- The bottom of a 1.5 kg outdoor rover. All positions are x, y in mm from its centre.
- Carries ABS walls 1.5 thick, 176 x 351 outside, corners R3, cemented on.
- M3 screws from below, 8 long, hold:
  - leg plates at (±77, ±125)
  - roof struts at (±82.2, ±169.7)
  - boards at (30 and 76, -96 and -20) and (-76 and -30, -113 and -47)
  - the arm at (-18.4, -35.5 and -9.5)
- 2.2 mm tapping screws from below hold a cradle at (16.3, -60 and -38) and cell straps at (±50.5, 36).
- Each strap has a tongue 9 wide and 1.5 thick, from x = 35 to 53 on its side. It lies under a cell holder and must be flush.
- A hand on the roof pushes a strut screw sideways with up to 140 N.
- Water that gets in must run out.
- Volume: 100 a year.

I rout it from 3 mm ABS sheet, which cements to the ABS walls and needs no tool of its own. A rebate 1 mm deep runs round the top edge. The walls stand in it, and the step inside locates them with 0.15 mm of play.

All 18 M3 holes, 3.4 mm wide, stand in the full 3 mm. At a strut screw, 140 N on 3 x 3 mm is 16 MPa, well under the 40 or so at which ABS yields. Between the screws, pockets 1.5 mm deep take out weight. Two of them, under the middles of the cell holders, take the straps' tongues flush, so the holders sit flat.

Every pocket has a 3 mm drain, 26 in all. It lies in the pocket's middle, except in those two, where the tongue would cover half of it. Theirs are at (±20, 36), clear of the tongue and the holder; without them each pocket would keep about 0.6 ml, a dozen drops, round its tongue. Pocket corners are R6, which a stout cutter can follow. The lower edge is bevelled over 1.8 mm of height, cut from below in the second set-up with the outline.

CAD program (build123d, mm):

```python
"""Floor. Its top is z = 0."""

from build123d import *

BODY_L, BODY_W, EDGE_R = 351, 176, 3
UNDERSIDE = 23
FLOOR_Z = 26
WALL = 1.5
FLOOR_T = FLOOR_Z - UNDERSIDE
SPIGOT, SPIGOT_PLAY = 1, 0.15  # the floor reaches this far up into the walls, with this play on each side
FRAME_PLAY = 0.3
FLOOR_BEVEL, FLOOR_BEVEL_ANGLE = 1.8, 30
POCKET_R = 6
FLOOR_POCKET_DEPTH = 1.5
M3_CLEAR = 3.4
TAP_CLEAR = 2.4
BRACKET_T = 1.52  # sheet of all brackets, and their inside bend radius
WHEELBASE = 250
BACKING_HOLE = 9.5
FLOOR_SCREW_X = BODY_W / 2 - WALL - BACKING_HOLE
TRAVEL = 38
EAR_SCREWS = (8, 24)
FRAME_SIDE = BODY_W / 2 - WALL - FRAME_PLAY
FRAME_END = BODY_L / 2 - WALL - FRAME_PLAY
DECK_SCREW = (TRAVEL + sum(EAR_SCREWS) / 2, 160.5)
DOWEL = (82.5, 152)
STRUT_FOOT = 8
STRUT = (FRAME_SIDE - STRUT_FOOT / 2, FRAME_END - STRUT_FOOT / 2)
SERVO_DOWN = 14.2
COLLAR_TOP = 8.8
HORN_T = 1.5
HORN_TOP = 13.1
BASE_COLLAR = 10.8
BASE_EAR_T = 2.5
BASE_LIFT = BASE_COLLAR - COLLAR_TOP
SHOULDER_Y = -27.5
SERVO_X = 1.2  # the ears of the elbow and wrist servos
POST_T = 8
POST_SEAT = 0.4
POST_X = SERVO_X - SERVO_DOWN - POST_T + POST_SEAT
FOOT_T = 11
BOOM_T = 7
BOOM_X = SERVO_X + HORN_TOP - HORN_T
SHOULDER_X = POST_X + HORN_T - HORN_TOP - BASE_LIFT
BUSH_FLANGE_T = 1
FORK_IN = (SHOULDER_X + BASE_EAR_T + BRACKET_T, POST_X + FOOT_T + BUSH_FLANGE_T + 2)  # inner faces of the cheeks
FORK_SCREWS = (-8, 18)
CRADLE_Y = -60
CRADLE_SCREWS = (0, 22)
HOLDER_X, HOLDER_Y = 35, 36  # the cell holders' middles lie at x = 35 and -35
STRAP_SCREW = 15.5
STANDOFF_H = 10
BOARD_MARGIN = 4
BOARD_Z = FLOOR_Z + STANDOFF_H
CONTROL_BOARD, CONTROL_AT = (84, 54), Pos(53, -58, BOARD_Z) * Rot(0, 0, -90)  # each board's size, and the place of its middle
POWER_BOARD, POWER_AT = (54, 74), Pos(-53, -80, BOARD_Z)
FLOOR_POCKETS = [*[(x, y, 74, 32) for x in (-40, 40) for y in (-153, 153)], (46, -118, 44, 28), (-47, -126, 42, 14), (6, -121, 28, 24), (0, -96, 48, 18),
                 (55, -58, 54, 66), (-55, -80, 54, 56), (-9, -56, 30, 24), (-60, -20, 44, 42), (62, -7, 40, 14), (12, -17, 26, 28), (0, 13, 42, 24), (6, 61, 26, 26), (0, 94, 100, 30), (0, 123, 136, 20),
                 *[(s * x, y, w, l) for s in (-1, 1) for x, y, w, l in ((70, 55, 24, 80), (HOLDER_X, HOLDER_Y, 42, 14), (41, 16, 24, 18), (41, 56, 24, 18))]]  # x, y, width, length
DRAIN_D, STRAP_DRAIN_X = 3, 20  # in the middle of each pocket, but beside the holder in the two that take the straps' tongues


def both(half):
    return -half, half


def corners(x, y):
    return [(s * x, e * y) for e in (-1, 1) for s in (-1, 1)]


def corner_holes(size):
    return [(sx * (size[0] / 2 - BOARD_MARGIN), sy * (size[1] / 2 - BOARD_MARGIN)) for sx in (-1, 1) for sy in (-1, 1)]


FORK_X, CRADLE_X = sum(FORK_IN) / 2, BOOM_X + BOOM_T / 2
STANDOFFS = [tuple((at * Pos(x, y)).position)[:2] for size, at in ((CONTROL_BOARD, CONTROL_AT), (POWER_BOARD, POWER_AT)) for x, y in corner_holes(size)]
BACKING_SCREWS, STRUT_SCREWS, DECK_SCREWS, DOWELS = (corners(*at) for at in ((FLOOR_SCREW_X, WHEELBASE / 2), STRUT, DECK_SCREW, DOWEL))
FORK_BOLTS = [(FORK_X, SHOULDER_Y + y) for y in FORK_SCREWS]
FLOOR_SCREWS = BACKING_SCREWS + STANDOFFS + STRUT_SCREWS + FORK_BOLTS
FLOOR_TAPPERS = [(CRADLE_X, CRADLE_Y + y) for y in CRADLE_SCREWS] + [(x, HOLDER_Y) for x in both(HOLDER_X + STRAP_SCREW)]
DRAINS = [(x, y) for x, y, _, _ in FLOOR_POCKETS if y != HOLDER_Y] + [(x, HOLDER_Y) for x in both(STRAP_DRAIN_X)]


def body_outline(inset=0):
    with BuildSketch() as outline:
        RectangleRounded(BODY_W - 2 * inset, BODY_L - 2 * inset, EDGE_R - inset)
    return outline.sketch


def pocket_outlines(pockets):
    with BuildSketch() as outlines:
        for x, y, width, length in pockets:
            with Locations((x, y)):
                RectangleRounded(width, length, POCKET_R)
    return outlines.sketch


with BuildPart() as floor:
    with BuildSketch(Plane.XY.offset(-SPIGOT)):
        add(body_outline())
    extrude(amount=SPIGOT + FLOOR_BEVEL - FLOOR_T)
    extrude(floor.faces().sort_by(Axis.Z)[0], amount=FLOOR_BEVEL, taper=FLOOR_BEVEL_ANGLE)
    extrude(body_outline(WALL + SPIGOT_PLAY), amount=-SPIGOT)
    extrude(pocket_outlines(FLOOR_POCKETS), amount=-FLOOR_POCKET_DEPTH, mode=Mode.SUBTRACT)
    for d, places in ((M3_CLEAR, FLOOR_SCREWS), (TAP_CLEAR, FLOOR_TAPPERS), (DRAIN_D, DRAINS)):
        with Locations(*places):
            Hole(d / 2)

result = floor.part
```
